Between the motor and the spindle of a robot's side brush sits a double gear on a fixed 2 mm steel pin, held between thrust pads of diameter 4.4 at heights 2.1 and 11 above the case's underside. The motor's brass pinion (module 0.5, 10 teeth, shift +0.3, height 5.2 to 10.2) is 17.5 mm away, and the acetal spindle gear (module 0.6, 52 teeth, shift −0.3, height 2.3 to 6.3) is 18.6 mm away with a hub of radius 2.8 that rises past it; a groove 0.5 deep surrounds the upper pad. The motor turns at 5,000 rpm and gives 1.2 mN m, or 5 when hair stalls it, in 120,000 drives a year.

The centre distances fix 60 teeth for the large wheel and 10 for the small one, a step of 6:1. Nylon is chosen because the spindle gear is acetal, and unlike plastics wear each other less.

A stalled motor puts 5 × 6 = 30 mN m on the small teeth. At 3 mm radius that is 10 N over 4 mm of face, or about 14 MPa, well within what nylon bears. The positive shift thickens these ten teeth and leaves 1.35 mm between their roots and the bore.

The large wheel lies from height 7 to 10, 0.7 above the spindle gear. Its tips reach 15.35 mm and pass the spindle's hub by about 0.5, so it could not be much larger.

Both toothings are injection moulded in one piece. A recess 1.3 deep lightens the wheel, and the 7 mm hub takes the gate outside the thrust pad, facing the groove.

The part in CadQuery (millimetres):

```python
"""Brush gear."""

from math import acos, cos, pi, radians, sin, tan
import cadquery as cq

SHIFT, THINNING = 0.3, 0.08
BRUSH_WHEEL = (0.5, 60, -SHIFT)
BRUSH_PINION = (0.6, 10, SHIFT)
GEAR_BORE = 2.15
GEAR_HUB = 7
BRUSH_LOWER = (2.3, 6.3)
BRUSH_UPPER = (7, 10)
BRUSH_CASE_H = 11


def gear_outline(z, module, teeth, shift, gap=False):
    """Involute teeth of 20 degrees. A tooth points along +X, or a gap along -X."""
    pitch, angle = module * teeth / 2, radians(20)
    base, tip, root = pitch * cos(angle), pitch + module * (1 + shift), pitch - module * (1.25 - shift)
    involute = lambda r: tan(acos(base / r)) - acos(base / r)
    half = lambda r: module * (pi / 2 + 2 * shift * tan(angle) - THINNING) / (2 * pitch) + involute(pitch) - involute(max(r, base))
    foot = max(root, base)
    start = pi + pi / teeth if gap else 0

    def at(k, r, side):
        turn = start + 2 * pi * k / teeth + side * half(r)
        return r * cos(turn), r * sin(turn)

    plan = cq.Workplane("XY", origin=(0, 0, z)).moveTo(*at(0, root, -1))
    for k in range(teeth):
        if foot > root:
            plan = plan.lineTo(*at(k, foot, -1))
        plan = (
            plan.threePointArc(at(k, (foot + tip) / 2, -1), at(k, tip, -1))
            .lineTo(*at(k, tip, 1))
            .threePointArc(at(k, (foot + tip) / 2, 1), at(k, foot, 1))
        )
        if foot > root:
            plan = plan.lineTo(*at(k, root, 1))
        if k < teeth - 1:
            plan = plan.lineTo(*at(k + 1, root, -1))
    return plan.close()


wheel = gear_outline(BRUSH_UPPER[0], *BRUSH_WHEEL, gap=True).extrude(BRUSH_UPPER[1] - BRUSH_UPPER[0])
pinion = gear_outline(BRUSH_LOWER[0], *BRUSH_PINION).extrude(BRUSH_UPPER[0] - BRUSH_LOWER[0])
recess = cq.Workplane("XY", origin=(0, 0, BRUSH_UPPER[1])).circle(25 / 2).extrude(-1.3, taper=5)
hub = (
    cq.Workplane("XY", origin=(0, 0, BRUSH_UPPER[0]))
    .circle(GEAR_HUB / 2)
    .extrude(BRUSH_CASE_H - 0.2 - BRUSH_UPPER[0])
)

# A cored pin hole with a lead-in chamfer at the top of the hub
lead = 0.3
result = (
    wheel.union(pinion)
    .cut(recess)
    .union(hub)
    .faces(">Z")
    .workplane(origin=(0, 0, 0))
    .cskHole(GEAR_BORE, GEAR_BORE + 2 * lead, 90)
)
```
